A 3 mm rubber flap, 200 mm high, hangs mostly under water from the edge of a 3 mm aluminium screen on a workboat. It laps the screen by 36 mm. Three stainless steel M5 screws pass through both, 20, 100 and 180 mm above the flap's lower end and 18 mm from the screen's edge.

Design what goes under the screw heads, so the rubber is held along its whole height and doesn't tear at the holes. Water and litter press on the free part with about 10 N, and a moving conveyor brushes past it. It lives in sea water; 24 are needed a year.

Screw heads alone would pinch the rubber at three points and leave 80 mm loose between them. A flat strip spreads the clamping over the full 200 mm.

I use 3 mm 5052 sheet, laser-cut and anodised. Being aluminium like the screen, it sets up no galvanic couple with it. The stainless screws do: in sea water the strip will pit first under their heads, where tightening scratches the anodising. The anodising shields the rest of the strip, so the attack gathers on these small bare spots and goes deep. The screws must therefore be set in an insulating jointing paste, under the heads and in the holes. At 3 mm it stays nearly straight between screws 80 mm apart under a load of only 10 N.

The strip is 28 mm wide and centred on the screw line, so it stops 4 mm short of the lap on each side. The rubber then leaves the clamp just behind the screen's edge. Corners are rounded to 4 mm, so they don't cut the rubber. The three holes are 5.5 mm.

The model, in build123d:

```python
"""Flap strip. x runs up, with the flap's lower end at x = -180; y runs from the screen's edge into the lap."""

import math
from build123d import *

CLEAR = {3: 3.4, 4: 4.5, 5: 5.5, 6: 6.6, 8: 9, 10: 11}
SCREEN_Z = (-180, 110)
SCREEN_T = 3
FLAP_Z = (SCREEN_Z[0], 20)
FLAP_LAP = 36
FLAP_SCREWS = (-160, -80, 0)


def rounded(corners, inset=0):
    """A face through corners (x, y) or (x, y, radius), drawn in by inset all round."""
    spots = [Vector(c[0], c[1]) for c in corners]
    hand = math.copysign(1, sum(a.cross(b).Z for a, b in zip(spots, spots[1:] + spots[:1])))
    stops = []
    for k, corner in enumerate(corners):
        come, go = (spots[k] - spots[k - 1]).normalized(), (spots[(k + 1) % len(spots)] - spots[k]).normalized()
        turn = math.atan2(come.cross(go).Z, come.dot(go))
        left = Vector(-(come + go).Y, (come + go).X).normalized()
        at = spots[k] + left * (hand * inset / math.cos(turn / 2))
        radius = corner[2] - inset * hand * math.copysign(1, turn) if len(corner) > 2 and corner[2] else 0
        leg = radius * math.tan(abs(turn) / 2)
        stops.append((at - come * leg, at + left * math.copysign(radius / math.cos(turn / 2) - radius, turn), at + go * leg) if radius > 0 else (at,))
    edges = []
    for here, then in zip(stops, stops[1:] + stops[:1]):
        edges += [Edge.make_three_point_arc(*here)] if len(here) > 1 else []
        edges += [Edge.make_line(here[-1], then[0])] if (here[-1] - then[0]).length > 1e-5 else []
    face = Face(Wire(edges))
    return face if face.normal_at().Z > 0 else -face


def oblong(length, width, radius=0, x=0, y=0):
    """The corners of a rectangle about (x, y)."""
    return [(x + i * length / 2, y + j * width / 2, radius) for i, j in ((-1, -1), (1, -1), (1, 1), (-1, 1))]


def sink(diameter, places, depth=400, above=None):
    """Holes down the z axis of each place; without a depth, right through."""
    above = depth if above is None and depth == 400 else above or 0
    with Locations(*[(p if isinstance(p, Location) else Pos(*p)) * Pos(0, 0, above) for p in places]):
        Cylinder(diameter / 2, depth + above, align=HANGING, mode=Mode.SUBTRACT)


HANGING = (Align.CENTER, Align.CENTER, Align.MAX)

low, top = FLAP_Z
with BuildPart() as strip:
    extrude(rounded(oblong(top - low, FLAP_LAP - 8, 4, (top + low) / 2, FLAP_LAP / 2)), SCREEN_T)
    sink(CLEAR[5], [(height, FLAP_LAP / 2) for height in FLAP_SCREWS])

result = strip.part
```
